When the fingers move, a rubber loop turns this wheel at the wrist, and the wheel turns its neighbour. It must spring back by itself.

From the wheel's axis and underside:
- Mating gear: 18 teeth, module 2, 20°, profile shift 0.5, axis 33.9 mm away along +X, a tooth space toward this wheel; ratio 14 to 18.
- Fixed post: a cross of 5 x 5 mm with arms 1.8 wide, whose barbs catch 7.15 mm up.
- Bearing disc glued below: its rim, mean radius 11 and 1 mm wide, enters by 1.2 mm and has a 3 mm gap at +X.
- Loop: 1.6 mm cord, centre at radius 11.9 and 7.7 mm up, 0.8 N a strand. It leaves up to 13° out of level and must clear the teeth.
- Return torque about 6 N mm at 30°, either way.

Indoor use, 100 a year.

A separate spring would add a part and two joints, so ring, spring and hub are one PLA print. Laid flat, the spiral and the teeth bend along their layers.

The strip is 0.8 mm thick, 7 high and 91 mm long in its free part: 3,500 x 0.30 x 0.52 / 91 = 6 N mm at 30°. Bending stress is 8 MPa, somewhat more where coils touch. The hub is 7 mm high too, so the barbs close just above it.

Fourteen teeth would be undercut at 20°; the 0.5 shift prevents that. The teeth are 6.5 mm high, and their tops fall by 1 mm at the rim and 2 at the tips, out of the slanting cord's way. A grooved rim carries the cord above them, up to 10.5 mm. A groove below takes the disc's rim, with 0.6 mm spare depth for glue.

CAD program (CadQuery, mm):

```python
"""Wrist wheel."""

import math
import cadquery as cq

KEY_PLAY = 0.15  # keyed, glued and staked fits, a side
LEAD = 0.4  # lead-in chamfers
EASE = 0.3
PRESSURE_ANGLE = 20
MODULE, SHIFT, ADDENDUM, FACE = 2, 0.5, 0.95, 6.5
WRIST = 14
FOREARM_CROWN = (1, 2)
RIM = 12.3  # outer radius
BORE = 9.8  # inner radius
RIM_HIGH, GROOVE_STEP, GROOVE_WIDE, GROOVE_DEEP = 4, 0.4, 2.4, 1.5
FUNNEL = 1  # the chamfer inside the rims of the forearm wheels
SPIRAL_WRIST = (4.6, 0.8, 0.7, 7, 1)  # 91 mm, 10 MPa at the 30 to which the hand loop turns it
GAP_END = 0.6
SLIM = ((1.8, 5), (1, 1, 1.8), 7.15, 0)  # in the open hubs
LEG_GAP = 0.6
GUIDE = 11  # mean radius of the rim
GUIDE_WALL = 1
GUIDE_IN = 1.2
GUIDE_KEY = 3
GLUE_ROOM = 0.6


def polar(radius, angle):
    return cq.Vector(radius * math.cos(math.radians(angle)), radius * math.sin(math.radians(angle)))


def toothed(count):
    """A wheel's outline, with involute flanks as arcs and a tooth at +X."""
    pressure, pitch = math.radians(PRESSURE_ANGLE), MODULE * count / 2
    radii = [pitch + MODULE * (SHIFT - 1.25), pitch + MODULE * (SHIFT - 0.1), pitch + MODULE * (SHIFT + ADDENDUM)]
    slopes = [math.acos(min(pitch * math.cos(pressure) / r, 1)) for r in radii]
    base = (math.pi / 2 + 2 * SHIFT * math.tan(pressure)) / count + math.tan(pressure) - pressure
    flank = [(r, math.degrees(base - math.tan(a) + a)) for r, a in zip(radii, slopes)]
    start = polar(radii[0], -flank[0][1])
    outline = cq.Workplane("XY").moveTo(start.x, start.y)
    for k in range(count):
        angle, following = 360 * k / count, 360 * (k + 1) / count
        rise, fall = ([polar(r, angle + side * half) for r, half in flank] for side in (-1, 1))
        outline = (
            outline.threePointArc(rise[1], rise[2])
            .lineTo(fall[2].x, fall[2].y)
            .threePointArc(fall[1], fall[0])
            .threePointArc(polar(radii[0], (angle + following) / 2), polar(radii[0], following - flank[0][1]))
        )
    return outline.close()


def spiral_gap(bore, hub, strip, gap, height, hand):
    """The slit that frees a wheel's strip. It starts at +X, and runs out in a round end at hub and ring."""
    pitch, outer, tip = strip + gap, bore - 0.15, min(gap, GAP_END)
    turns = (outer - hub + gap - 2 * tip) / pitch
    steps = 2 * math.ceil(turns * 6)
    inside, outside = (
        [polar(min(max(start + pitch * turns * k / steps, hub), outer), hand * 360 * turns * k / steps) for k in range(steps + 1)]
        for start in (hub + tip - gap, hub + tip)
    )
    slit = cq.Workplane("XY").moveTo(inside[0].x, inside[0].y)
    for k in range(0, steps, 2):
        slit = slit.threePointArc(inside[k + 1], inside[k + 2])
    slit = slit.threePointArc((inside[-1] + outside[-1]) * 0.5 + polar(tip / 2, hand * (360 * turns + 90)), outside[-1])
    for k in range(steps, 0, -2):
        slit = slit.threePointArc(outside[k - 1], outside[k - 2])
    slit = slit.threePointArc((inside[0] + outside[0]) * 0.5 + polar(tip / 2, hand * -90), inside[0])
    return slit.close().extrude(height)


def cross(kind, grow=0):
    (thick, long), (root, _, wide), *_ = kind
    return (
        cq.Sketch()
        .rect(thick + 2 * (LEG_GAP + root + grow), wide + 2 * grow)
        .rect(thick + 2 * grow, long + 2 * grow)
        .clean()
    )


def hub_socket(kind, high):
    """The room for a post's cross in a hub, with its lead-in."""
    lead_in = (
        cq.Workplane("XY")
        .placeSketch(cross(kind, KEY_PLAY + LEAD), cross(kind, KEY_PLAY).moved(cq.Location((0, 0, LEAD))))
        .loft()
    )
    return cq.Workplane("XY").placeSketch(cross(kind, KEY_PLAY)).extrude(high).union(lead_in)


def open_socket():
    """Right through the hub. The barbs catch on its top, at each of the four ways in which it goes on."""
    return hub_socket(SLIM, FACE + RIM_HIGH)


def guide_groove():
    """The groove for a ring guide's rim, with room above the rim for spare glue. The gap at +X clocks it."""
    deep = GUIDE_IN + GLUE_ROOM
    key = cq.Workplane("XY").box(2 * GUIDE, GUIDE_KEY - 2 * KEY_PLAY, deep, centered=(False, True, False))
    return (
        cq.Workplane("XY")
        .circle(GUIDE + GUIDE_WALL / 2 + KEY_PLAY)
        .circle(GUIDE - GUIDE_WALL / 2 - KEY_PLAY)
        .extrude(deep)
        .cut(key)
    )


floor, top = FACE + GROOVE_STEP, FACE + RIM_HIGH
hub_top = SPIRAL_WRIST[3]
tip = MODULE * (WRIST / 2 + SHIFT + ADDENDUM) + 0.1

crown = (
    cq.Workplane("XZ")
    .polyline([(RIM, FACE - FOREARM_CROWN[0]), (tip, FACE - FOREARM_CROWN[1]), (tip, top), (RIM, top)])
    .close()
    .revolve(360, (0, 0), (0, 1))
)
rim = (
    cq.Workplane("XZ")
    .polyline([
        (0, FACE), (RIM, FACE), (RIM, floor), (RIM - GROOVE_DEEP, floor),
        (RIM - GROOVE_DEEP, floor + GROOVE_WIDE - GROOVE_DEEP), (RIM, floor + GROOVE_WIDE),
        (RIM, top - EASE), (RIM - EASE, top), (BORE + FUNNEL, top), (BORE, top - FUNNEL),
        (BORE, hub_top), (0, hub_top),
    ])
    .close()
    .revolve(360, (0, 0), (0, 1))
)

result = (
    toothed(WRIST)
    .extrude(FACE)
    .cut(crown)
    .union(rim)
    .cut(spiral_gap(BORE, *SPIRAL_WRIST))
    .cut(open_socket())
    .cut(guide_groove())
)
```
